- Sits on a small gearmotor's shaft and carries a pinion through a tolerance ring, which slips at 0.45 N m when the camera is forced.
- Datum: the motor's face, on its axis.
- Shaft: 3 mm, 11 mm long, with a flat 0.5 mm deep from 2.5 mm outward.
- A 2 mm plate lies on the motor. Two screw heads, 3 mm wide at 5.5 mm radius, rise to 3.6 mm.
- Pinion: 6 mm bore, 4 mm wide, from 7.5 to 11.5 mm. The ring is 3 mm wide, in its middle, and needs a groove of 5.2 mm root.
- A cover lies at 12 mm and keeps the pinion from leaving.
- Dry, sealed space; slow, reversing.
- 150 are needed each year.

A set screw alone is a poor drive on a 3 mm shaft, so the hub has a D-shaped bore. The shaft's flat then takes the slip torque: 3 × 450 / (8 × 1.12²) = about 135 MPa, or 150 beside the screw's hole, which stainless 303 bears. An M2 set screw 5 mm from the motor only keeps the hub on.

The part is turned from bar and the D is broached right through. The bore is 3.02 mm, with a 3.4 mm mouth, and the hub seats on the end of the shaft's flat.

A 7.5 mm collar fits between the screw heads with 0.25 mm to each and forms the pinion's shoulder. Beyond it the seat is 5.98 mm, with the ring's groove in its middle. The groove is 3.2 mm wide, from 7.9 to 11.1 mm, which gives the ring 0.1 mm to each side; at 3 mm it would leave no side play, and a ring slightly over size wouldn't go in. The wall under the groove is 1.1 mm, and 0.45 N m twists it with 18 MPa. The hub ends at 11.7 mm, 0.3 mm under the cover.

The model, in FreeCAD:

```python
"""Swing clutch hub. The D-bore takes the torque and seats on the end of the shaft's flat; the set screw only keeps it there. The cheek cover keeps the pinion on."""

import FreeCAD as App
import Part
from FreeCAD import Vector

PLAY = 0.04  # running and slip fits, off the shaft
RING_PLAY = 0.2  # a tolerance ring's side play in its groove

SWING_MOTOR = dict(shaft=3)
FLAT, MOTOR_FLAT_AT = 0.5, 2.5  # depth of a shaft's flat, and where a motor's starts
SWING_PLATE_Z = 29
SWING_GEAR_Z = 36.5
SWING_GEAR_W = 4
SWING_SET_AT = 5
SWING_CLUTCH = dict(d=6, root=5.2, ring=3, at=SWING_GEAR_Z - SWING_PLATE_Z, width=SWING_GEAR_W)
D_BORE, D_BORE_MOUTH = SWING_MOTOR["shaft"] + PLAY / 2, 3.4  # the swing clutch's seat on its motor


def turned(profile):
    """Revolves (radius, z) points about z."""
    points = [Vector(r, 0, z) for r, z in profile]
    face = Part.Face(Part.makePolygon(points + points[:1]))
    return face.revolve(Vector(0, 0, 0), Vector(0, 0, 1), 360)


def stepped(start, *steps, edge):
    """Revolves (diameter, end) steps about z, with both ends chamfered."""
    points, z = [], start
    for d, end in steps:
        points, z = points + [(d / 2, z), (d / 2, end)], end
    first, last = points[0][0], points[-1][0]
    points = [(first - edge, start), (first, start + edge), *points[1:-1], (last, z - edge), (last - edge, z)]
    return turned([(0, start), *points, (0, z)])


def neck(d, root, start, width):
    """A groove round a shaft."""
    return turned([(root / 2, start), (d, start), (d, start + width), (root / 2, start + width)])


def clutch_hub(collar, start, end, screw, screw_at, d, root, ring, at, width):
    """The pinion's seat with the ring's groove, behind a collar that has a set screw on +x."""
    hub = stepped(start, (collar, at), (d - PLAY / 2, end), edge=0.2)
    hub = hub.cut(neck(d, root, at + (width - ring - RING_PLAY) / 2, ring + RING_PLAY))
    return hub.cut(Part.makeCylinder(screw / 2, collar, Vector(0, 0, screw_at), Vector(1, 0, 0)))


def d_bore(start, end):
    bore = Part.makeCylinder(D_BORE / 2, end - start, Vector(0, 0, start))
    flat = Part.makeBox(D_BORE, 2 * D_BORE, end - start + 2, Vector(D_BORE / 2 - FLAT, -D_BORE, start - 1))
    return bore.cut(flat)


start, end = MOTOR_FLAT_AT - 0.2, SWING_CLUTCH["at"] + SWING_GEAR_W + 0.2
part = clutch_hub(7.5, start, end, 2, SWING_SET_AT, **SWING_CLUTCH)
part = part.cut(d_bore(start, end))
# a 45 degree mouth, its point inside the bore
part = part.cut(Part.makeCone(D_BORE_MOUTH / 2, 0, D_BORE_MOUTH / 2, Vector(0, 0, start)))

result = part
Part.show(result)
```
